Steel ground anchors ride in a rack above the side tray of a tracked drill rig. Two cross bars, each 50 mm wide, carry the load, and each needs two uprights, 135 mm either side of its middle. The tray's floor is 3 mm sheet; the underside of the bar lies 169 mm above it. Anchors and casing weigh 40 kg together, with their centre 280 mm above the floor, and the rig can jolt at 2 g lengthwise, which bends all four uprights alike. Design the upright for outdoor use; we need 160 a year.

Four uprights share 40 × 9.81 × 2 = 785 N, or 196 N each, acting 280 mm above the floor. Taken as a free-standing post, each sees 55 N m at its foot.

A 20 × 20 × 2 mm square tube with its rounded corners has a section modulus of 725 mm³, so the stress is 76 MPa. Mild steel S235 is enough for the upright and welds readily to 3 mm sheet. The square section is equally stiff lengthwise and sideways, which suits a vehicle that jolts in both directions, and its flat sides are easy to set square on the tray.

The tube is sawn to 169 mm with both ends square, and has no holes. It fits within the bar's 50 mm width with 15 mm to spare each side, so there is room for a weld all round.

The tray's floor is too weak to hold this foot alone. Half of the 55 N m would go into the sheet ahead of the upright and half into the sheet behind it; even spread over a strip 60 mm wide (90 mm³) that is 305 MPa, and S235 yields at 235 MPa. So each upright carries a steel packer 10 mm thick, 20 mm wide and 40 mm high on the face toward the tray's side, which stands 11 mm outside it. All four pieces are the same; those on the other side of the tray are turned half round. The packer is welded to the upright first and to the tray's side once the upright stands in place, and the weld bridges the last 1 mm. With its middle 130 mm above the floor, it passes about 420 N into the side, along the sheet's own plane, and relieves the foot. The upright now bends most at the packer, with 196 N × 150 mm = 29 N m. Even a floor that held the foot rigidly would take only half of that, 15 N m, which is 82 MPa in the sheet.

The part in build123d (millimetres):

```python
"""Rack stem."""

from math import radians, tan
from build123d import *

Y = Vector(0, 1, 0)
Z = Vector(0, 0, 1)
CUT, KEEP = Mode.SUBTRACT, Mode.INTERSECT
TRAY_Z = (495, 655)
TRAY_T = 3
RACK_Z = 700
RACK_T = 8
RACK_BAR = (50, 25, 2.5)
RACK_STEM = (20, 20, 2)
PACKER, PACKER_Z = (20, 10, 40), 130  # width, thickness and height; its middle above the tray's floor


def outline(points, plane=Plane.XY):
    """A closed outline; a third number rounds that corner."""
    with BuildSketch(plane) as sketch:
        Polygon(*[p[:2] for p in points], align=None)
        for p in points:
            if len(p) > 2 and p[2]:
                fillet(sketch.vertices().sort_by_distance((p[0], p[1], 0))[0], p[2])
    return sketch.sketch


def oblong(x0, x1, y0, y1, r=0):
    return [(x0, y0, r), (x1, y0, r), (x1, y1, r), (x0, y1, r)]


def centred(w, h, r=0, x=0, y=0):
    return oblong(x - w / 2, x + w / 2, y - h / 2, y + h / 2, r)


def plate(points, z0, z1, mode=Mode.ADD):
    """An outline in (x, y), extruded along z."""
    extrude(outline(points, Plane.XY.offset(z0)), z1 - z0, dir=Z, mode=mode)


def slab(points, y0, y1, mode=Mode.ADD):
    """An outline in (x, z), extruded along y."""
    extrude(outline(points, Plane.XZ.offset(-y0)), y1 - y0, dir=Y, mode=mode)


section = RACK_STEM
length = RACK_Z - RACK_T - RACK_BAR[1] - TRAY_Z[0] - TRAY_T
start = 0
end = 0

w, h, wall = section
a, b = w * tan(radians(start)), w * tan(radians(end))
with BuildPart() as p:
    plate(centred(w, h, 1.5 * wall), -w, length + w)
    if wall:
        plate(centred(w - 2 * wall, h - 2 * wall, 0.5 * wall), -w, length + w, CUT)
    slab([(-w, -a), (w, a), (w, length + b), (-w, length - b)], -h, h, KEEP)
    # The packer faces the tray's side; it is drawn 1 mm into the tube, where its weld fills the rounded corners
    plate(oblong(-PACKER[0] / 2, PACKER[0] / 2, h / 2 - 1, h / 2 + PACKER[1]), PACKER_Z - PACKER[2] / 2, PACKER_Z + PACKER[2] / 2)

result = p.part
```
